Where a welding robot's cables enter its elbow they turn down into a cast box, and the box needs a lid that keeps out spatter but lets the cables in from one side. The box's rim is flat and, at its closed end, round with a 52 mm radius about the origin. An 18 mm bundle and a 21 mm welding lead come in along x from the negative side, at y 10 and y -13, with their centres 12 and 18 mm above the rim; both are held at about x -65, outside the lid, and bend down into the box near the origin. The lid comes off whenever the cables are changed, and 1,500 are needed a year.

The two cables lie side by side over a width of 42.5 mm and reach 28.5 mm above the rim. The lid's mouth is therefore 52 mm wide and 34 high, and it opens toward the side they come from.

A sand casting in A356 withstands spatter and needs only a pattern. The lid is 46 mm high with 4 mm walls, so it leaves 42 mm inside for the cables to rise before they turn down, and its top edge is rounded to 18 mm.

Three M4 screws hold it, one opposite the mouth and one at each side, clear of the cables. They sit in wells that open on the rounded edge and are about 20 mm deep at the screw's axis. The floors lie 24 mm below the lid's top and 22 mm above the rim, so 30 mm screws reach 8 mm into the box. The joint face is milled and the holes are drilled.

The model, in CadQuery:

```python
"""Cable cover."""

import math
import cadquery as cq

CIRCLES = [(0, 0, 52), (-14, 0, 40)]
HEIGHT, EDGE, SEAT = 46, 18, 22
SCREWS = [(43, 0), (0, 43), (0, -43)]
COVER_WALL, COVER_STOCK = 4, 2


def polar(r, angle, x=0, y=0):
    return x + r * math.cos(math.radians(angle)), y + r * math.sin(math.radians(angle))


def outline(inset, z):
    """The band around both circles, at height z."""
    (x0, y0, r0), (x1, y1, r1) = CIRCLES
    angle = math.degrees(math.acos((r1 - r0) / (x0 - x1)))
    r0, r1 = r0 - inset, r1 - inset
    return (
        cq.Workplane("XY", origin=(0, 0, z))
        .moveTo(*polar(r0, -angle, x0, y0))
        .threePointArc(polar(r0, 0, x0, y0), polar(r0, angle, x0, y0))
        .lineTo(*polar(r1, angle, x1, y1))
        .threePointArc(polar(r1, 180, x1, y1), polar(r1, -angle, x1, y1))
        .close()
        .val()
    )


def slab(inset, z0, z1, top, draft=3):
    """An outline extruded from z0 to z1, with draft and with an edge radius at its top."""
    narrower = inset + (z1 - z0) * math.tan(math.radians(draft))
    body = cq.Solid.makeLoft([outline(inset, z0), outline(narrower, z1)], True)
    return cq.Workplane(obj=body).faces(">Z").edges().fillet(top)


# A cast boss, 12 across at its foot
boss_height = HEIGHT + COVER_STOCK + 3
boss = cq.Solid.makeCone(6, 6 + boss_height * math.tan(math.radians(2)), boss_height)
bosses = (
    cq.Workplane("XY", origin=(0, 0, -COVER_STOCK - 3))
    .pushPoints(SCREWS)
    .eachpoint(lambda loc: boss.moved(loc))
)

room = slab(COVER_WALL - 0.1, -COVER_STOCK - 2, HEIGHT - COVER_WALL, EDGE - COVER_WALL).cut(bosses)

width, height = 52, 34
mouth = (
    cq.Workplane("YZ", origin=(-46 - 16, 0, 0))
    .polyline([(-width / 2 - 2, -8), (width / 2 + 2, -8), (width / 2, height), (-width / 2, height)])
    .close()
    .extrude(32)
    .edges("|X and >Z")
    .fillet(12)
)

casting = slab(0, -COVER_STOCK, HEIGHT, EDGE).cut(room).cut(mouth)

# the joint face is milled
shell = casting.cut(cq.Workplane("XY").box(200, 200, 20, centered=(True, True, False)).translate((0, 0, -20)))

# screw seats and screw holes
result = (
    shell.copyWorkplane(cq.Workplane("XY", origin=(0, 0, HEIGHT)))
    .pushPoints(SCREWS)
    .cboreHole(4.5, 8, HEIGHT - SEAT)
)
```
